Two driven wheels push a 13 kg mowing robot up 20 degrees of wet grass. We need the tread that goes round the rigid nylon wheel.

- Datum: wheel axis and the tread's outer side plane. Depths run inward from there.
- The axle is 116 mm above hard ground.
- Rim: from 3 to 54 mm deep. Its seat has a radius of 100.2 mm at the outer end, 100.5 mm at 17.4 mm deep and 100 mm at the inner end. Its bore has a radius of about 97 mm.
- A wheel cover of 96.6 mm radius sits inside the outer edge and must stay free.
- Wheel torque up to 5.2 N m; speed 50 rpm.
- Room: 128 mm radius, 65 mm depth.
- Sun, rain, stones and paving. It must never creep round the rim.
- 40,000 a year.

Grip on grass needs edges that dig in, yet the wheel also has to roll on paving. I mould TPU straight on to the nylon rim. That saves fitting and gluing, and lips over both rim ends hold the tread sideways. The seat is smooth, so it's the bond that must stop the tread creeping round. At 5.2 N m it carries 5,200 / 100 = 52 N on 2π × 100 × 51 = 32,000 mm², or 0.0016 MPa. That is very little, but not every TPU bonds to nylon: order a grade made for moulding on to PA6, and keep the rims clean and dry.

The tread's radius is 107 mm, and lugs rise 9 mm to 116 mm. Each of the two rows has 16 lugs, staggered by half a pitch. Counted from the lugs' edges, one row alone would let the axle drop 116 × (1 − cos 10.4°) = 1.9 mm between lugs; staggered, it's 0.4 mm.

If one lug takes the whole push, that is 5,200 / 116 = 45 N. Its root is 27.7 mm long, and draft thins it from 5.8 mm at mid-width to 5.2 mm at the side. At the mean of 5.5 mm, the stress is 45 × 9 / 140 = 2.9 MPa. The lugs thin to 3.6 mm at the tip.

The mould parts at mid-width, where a low ridge runs between the rows, so each half draws its own lugs without slides. The total width is 56 mm.

The model, in CadQuery:

```python
"""Tyre."""

import cadquery as cq

WHEEL_R, TYRE_R, RIM_R, WHEEL_W, LUGS, LUG_ROOT, LUG_TIP = 116, 107, 97, 56, 16, 6.5, 3.6
WEB_IN = -19
WEB_OUT = -15.8

RIM_BACK, RIM_FRONT, RIM_MID = 2 - WHEEL_W, -3, (WEB_IN + WEB_OUT) / 2
RIM_SEAT = [(RIM_R + 0.6, RIM_BACK), (RIM_R + 3, RIM_BACK), (RIM_R + 3.5, RIM_MID), (RIM_R + 3.2, RIM_FRONT), (RIM_R + 0.3, RIM_FRONT)]

mid = -WHEEL_W / 2
tyre = (
    cq.Workplane("XZ")
    .polyline([(RIM_R + 0.35, 0), (TYRE_R - 2, 0), (TYRE_R - 0.5, -1.5), (TYRE_R, mid + 1.8), (TYRE_R + 4, mid + 1.2), (TYRE_R + 4.1, mid), (TYRE_R + 4, mid - 1.2), (TYRE_R, mid - 1.8),
               (TYRE_R - 0.5, 1.5 - WHEEL_W), (TYRE_R - 2, -WHEEL_W), (RIM_R + 0.65, -WHEEL_W), *RIM_SEAT])
    .close()
    .revolve(360, (0, 0, 0), (0, 1, 0))
)
for way, start in ((1, 0), (-1, 180 / LUGS)):
    lug = (
        cq.Workplane("XY")
        .workplane(offset=mid)
        .polyline([(TYRE_R - 3, -LUG_ROOT / 2), (WHEEL_R, -LUG_TIP / 2), (WHEEL_R, LUG_TIP / 2), (TYRE_R - 3, LUG_ROOT / 2)])
        .close()
        .extrude(way * (WHEEL_W / 2 - 0.3), taper=0.6)
        .val()
    )
    for i in range(LUGS):
        tyre = tyre.union(cq.Workplane(obj=lug).rotate((0, 0, 0), (0, 0, 1), start + i * 360 / LUGS))

result = tyre
```
